Two ducts under a valve's plastic cover carry pilot air at up to 8 bar, and must leak neither into each other nor into the open joint at x 41, where the valve's body meets its pilot valve. A steel carrier 0.4 mm thick lies halfway up the 2 mm recess; in x from the cover's end and y from its centreline, its edge follows a 12.4 mm circle at (22, 0.2), joined to (22, 1.3), (42.4, 1.3), (45.4, 4.3), (52.1, 4.3), (52.1, -0.3), (48.9, -0.3), (48.9, -1.5), (46.9, -3.5), (34.7, -3.5), (34.7, -1.1) and (22, -1.1), with the corners rounded to 0.8 mm. The ducts part along (34.7, -1.1), (43.4, -1.1), (45.4, 0.9), (47.7, 0.9) and (48.9, -0.3), and air can pass through the carrier on both sides of the joint; 160,000 seals a year must stand oil mist and -5 to 50 °C.

The seal has to frame two ducts and carry them across a joint. It is a set of nitrile beads, pressed and bonded round the steel carrier. Loose, a strip 2.5 mm high and 0.9 mm wide would tip over.

In the 2 mm recess the beads are squeezed by 0.5 mm. The steel doesn't give, so that is 24% of the 2.1 mm of rubber over the carrier, and 20% of the 2.5 mm beyond its edge. They follow the carrier's edge with half their width on each side of it, so the rubber wraps the edge.

One bead along the parting line serves both ducts, which saves the width of a second.

At the joint, air must not run underneath. Two cross beads, at x 39.6 and 42.1, close the space under the carrier on each side of x 41. They exist only below it, so air rises through the carrier, crosses above the joint and goes down again.

Nitrile stands oil mist. The beads are symmetrical about the carrier apart from the cross beads, so the mould parts flat at half height.

CAD program (CadQuery, mm):

```python
"""Cover gasket."""

import cadquery as cq

LEAD_IN = 0.25
NOTCH = 41
SPOOL = (22, 0.2)
PISTON_BORE = 11
COVER_BEAD = (0.9, 2.5)
CARRIER_T = 0.4
DUCT_Y, DUCT_R = (-3.5, -1.1, 1.3), 0.8
PARTITION = [(43.4, DUCT_Y[1]), (45.4, 0.9), (47.7, 0.9), (48.9, -0.3)]  # the beads' middle lines
FEED_DUCT = [(34.7, DUCT_Y[0]), (34.7, DUCT_Y[1]), *PARTITION, (48.9, -1.5), (46.9, DUCT_Y[0])]
PISTON_DUCT = [(SPOOL[0], DUCT_Y[1]), *PARTITION, (52.1, -0.3), (52.1, 4.3), (45.4, 4.3), (42.4, DUCT_Y[2]), (SPOOL[0], DUCT_Y[2])]
DAM_X = NOTCH - 1.4, NOTCH + 1.1  # under the carrier, a bead on each side of the joint between body and pilot valve

wide, high = COVER_BEAD


def rounded(cell):
    """A cell as thick as the carrier, with its corners rounded."""
    return cell.edges("|Z").fillet(DUCT_R)


def grown(cell, grow):
    """The rounded outline of a cell, offset and as high as the beads."""
    return (
        rounded(cell)
        .faces("<Z")
        .wires()
        .toPending()
        .offset2D(grow)
        .extrude(high, combine=False)
        .translate((0, 0, (CARRIER_T - high) / 2))
    )


# From the feed to the pilot's nozzle, and from the pilot's chamber to the piston.
feed = cq.Workplane("XY").polyline(FEED_DUCT).close().extrude(CARRIER_T / 2, both=True)
piston = (
    cq.Workplane("XY")
    .polyline(PISTON_DUCT)
    .close()
    .extrude(CARRIER_T / 2, both=True)
    .union(
        cq.Workplane("XY")
        .moveTo(*SPOOL)
        .circle((PISTON_BORE + 2 * LEAD_IN + wide) / 2)
        .extrude(CARRIER_T / 2, both=True)
    )
)
ducts = feed.union(piston)

dams = (
    cq.Workplane("XY", origin=(0, 0, -high / 2))
    .pushPoints([(x, DUCT_Y[1]) for x in DAM_X])
    .box(wide, DUCT_Y[2] - DUCT_Y[0], high / 2, centered=(True, True, False))
)

result = (
    grown(ducts, wide / 2)
    .cut(grown(feed, -wide / 2))
    .cut(grown(piston, -wide / 2))
    .union(dams)
    .cut(rounded(ducts))
)
```
